The core leads magnetic flux from a permanent magnet, through a coil, towards a vibrating steel string. Lengths run forward from the magnet's face, which is 8 mm in diameter and touches the core. The coil's former has a 7.1 mm bore from 0 to 8 mm and is glued to the core. A 3 mm plate with a 6.2 mm hole lies in front of it, from 8 to 11 mm, and holds the core back. The string crosses about 14 mm from the magnet in the usual setting, and the core must stay at least 2 mm clear of it. The front end is in plain view in a gallery and must not rust. Make four a year.

Flux needs iron all the way, so the core is one piece of steel from the magnet to just short of the string. Free-cutting 11SMnPb30 is magnetically soft enough for this and turns quickly from bar.

The body is 7 mm in diameter and 8 mm long, to fill the former with 0.1 mm for glue. It then steps down to a 6 mm nose. The shoulder bears on the back of the front plate, so the core can't come forward to the string even if the glue fails.

The nose ends at 11.5 mm, 0.5 mm proud of the plate. No wood stands in front of the pole, and the string still clears it by about 2.6 mm. The end has a 0.5 mm chamfer. Bare steel would rust in view, so the core is brass plated.

The part in OpenSCAD (millimetres):

```openscad
// Driver core.

$fn = 96;

EDGE = 0.5;
DRIVER_BOBBIN = [21, 9, 8];
CORE_D = 7;
CORE_NOSE = 6;
CORE_L = 11.5;

body = CORE_D / 2;
nose = CORE_NOSE / 2;
length = DRIVER_BOBBIN[2];

// A solid of revolution about z, from [radius, z] points.
module turned(points) {
    rotate_extrude()
        polygon(points);
}

turned([
    [0, 0],
    [body, 0],
    [body, length],
    [nose, length],
    [nose, CORE_L - EDGE],
    [nose - EDGE, CORE_L],
    [0, CORE_L]
]);
```
